Each hand of a toy robot ends in a pair of black claws. They are ornaments and grip nothing, but a child will pull on them.

- The hand is two shells that close round the claws' root, one from the front and one from behind.
- The pocket's mouth is a round-ended opening of 14.6 × 6.2 mm, long side across the joint.
- At the pocket's floor it widens to 8.8 mm for 5.2 mm of its length, over a depth of 1.4 mm.
- The hand covers about the first 7 mm from the floor.
- Pull: 90 N along the claws.
- No sharp points.
- The same part serves both hands; 400,000 a year.

Both claws are one piece, so there is a single thing to lay into the hand and no way to set them askew. They share a root of 14.4 × 6 mm and then stand as two tapering spikes 8.4 mm apart, 17.5 mm long overall. The tips are rounded to nearly 1 mm radius.

Two ears at the foot, 4.8 mm long and 1.3 mm thick, fill the wide part of the pocket. A 90 N pull shears them over 2 × 4.8 × 1.3 = 12.5 mm², or 7 MPa, which ABS carries easily. It bends them harder: the hand bears on the outer 1 mm or so of each ear, and 45 N at 0.7 mm on a section of 4.8 × 1.3² / 6 = 1.35 mm³ makes 23 MPa, still well under the 40 MPa or so at which ABS yields. The wall they stand on is the weak spot. The core behind it leaves 1.4 mm, so 45 N acts 1.4 mm from its middle on 4.8 × 1.4² / 6 = 1.57 mm³: 40 MPa, with 7 MPa of plain tension on top. The wall to either side of the ear takes a share, but I can't count on how much, so the part as drawn isn't sure to hold 90 N. Two ribs 1 mm thick must go across the core from ear to ear, 1.5 mm either side of the middle and over its full 4.1 mm depth. On their 2 × 1 × 4.1² / 6 = 5.6 mm³ the same moment makes 11 MPa. The closed hand does the rest, without screw or cement.

Solid spikes 6 mm thick would show sink marks. I core the piece from the root, through the base and up into each spike to 12.5 mm, which leaves walls of about 1.5 mm. The last 5 mm of each spike stays solid, 4.3 mm thick where it starts, and may still sink a little. Everything tapers away from the root but the edges of the ears, which at 1.3 mm high come out straight, so the mould opens along the claws without a slide.

CAD program (build123d, mm):

```python
"""Claws."""

import math
from build123d import *

DRAFT = 0.7
CLAW_LENGTH = 17.5
CLAW_PITCH = 8.4
CLAW_D = 6


def polar(at, radius, angle):
    return at[0] + radius * math.cos(math.radians(angle)), at[1] + radius * math.sin(math.radians(angle))


def bearing(a, b):
    return math.degrees(math.atan2(b[1] - a[1], b[0] - a[0]))


def box(x0, x1, y0, y1):
    return [(x0, y0), (x1, y0), (x1, y1), (x0, y1)]


def anticlockwise(points):
    area = sum(a[0] * b[1] - a[1] * b[0] for a, b in zip(points, points[1:] + points[:1]))
    return points if area > 0 else points[:1] + points[:0:-1]


def slab(points, z0, z1, draft=DRAFT, radius=0):
    """A polygon at z0, drawn to z1 and narrowing by the draft."""
    points = anticlockwise(points)
    wire = Wire.make_polygon([(x, y, z0) for x, y in (points if z1 > z0 else points[::-1])])
    face = Face(wire.fillet_2d(radius, wire.vertices()) if radius else wire)
    return Solid.extrude_taper(face, (0, 0, z1 - z0), draft) if draft else Solid.extrude(face, (0, 0, z1 - z0))


def peg(at, d, z0, z1, draft=DRAFT):
    """A round of diameter d at z0, narrowing toward z1."""
    length, plane = abs(z1 - z0), Plane((*at, z0), x_dir=(1, 0, 0), z_dir=(0, 0, z1 - z0))
    return Solid.make_cone(d / 2, d / 2 - length * math.tan(math.radians(draft)), length, plane) if draft else Solid.make_cylinder(d / 2, length, plane)


def turned(profile, at=(0, 0)):
    """A body of revolution about z from (radius, z) corners; a list is a curve through its points, or a spherical cap to its one point."""
    edges, here = [], profile[0]
    for step in profile[1:] + profile[:1]:
        points = [(r, 0, z) for r, z in [here, *(step if isinstance(step, list) else [step])]]
        if len(points) == 3:
            edges.append(Edge.make_spline(points))
        elif isinstance(step, list):
            (_, _, pole), (r, _, z) = sorted(points)
            chord = math.hypot(r, pole - z)
            edges.append(Edge.make_bezier(points[0], (chord ** 2 / (2 * r), 0, pole), points[1], weights=[1, r / chord, 1]))
        else:
            edges.append(Edge.make_line(*points))
        here = points[-1][::2]
    return Solid.revolve(Face(Wire(edges)), 360, Axis.Z).translate(Vector(at))


def slot(a, b, width, z0, z1, draft=0):
    """A round-ended bar or slot with its end centres at a and b."""
    way, r = bearing(a, b), width / 2
    p, tip, q, s, tail, t = (Vector(*polar(c, r, way + turn), z0) for c, turn in ((b, -90), (b, 0), (b, 90), (a, 90), (a, 180), (a, 270)))
    face = Face(Wire([Edge.make_three_point_arc(p, tip, q), Edge.make_line(q, s), Edge.make_three_point_arc(s, tail, t), Edge.make_line(t, p)]))
    return Solid.extrude_taper(face if z1 > z0 else -face, (0, 0, z1 - z0), draft) if draft else Solid.extrude(face, (0, 0, z1 - z0))


HANDS = (1, -1)

r, ends = CLAW_D / 2, [(0, hand * CLAW_PITCH / 2) for hand in HANDS]
with BuildPart() as claws:
    add([slot(*ends, CLAW_D, 0, 5.5, DRAFT), slab(box(-r - 1.2, r + 1.2, -2.4, 2.4), 0, 1.3, 0)])
    add([turned([(0, 5.5), (r - 0.15, 5.5), [(0.75 * r, 12), (0.9, CLAW_LENGTH - 0.65)], [(0, CLAW_LENGTH)]], at) for at in ends])
    add([slot(*ends, CLAW_D - 2.8, 0, 4.1, DRAFT), *(peg(at, CLAW_D - 3.1, 4.1, 12.5, 5) for at in ends)], mode=Mode.SUBTRACT)

result = claws.part
```
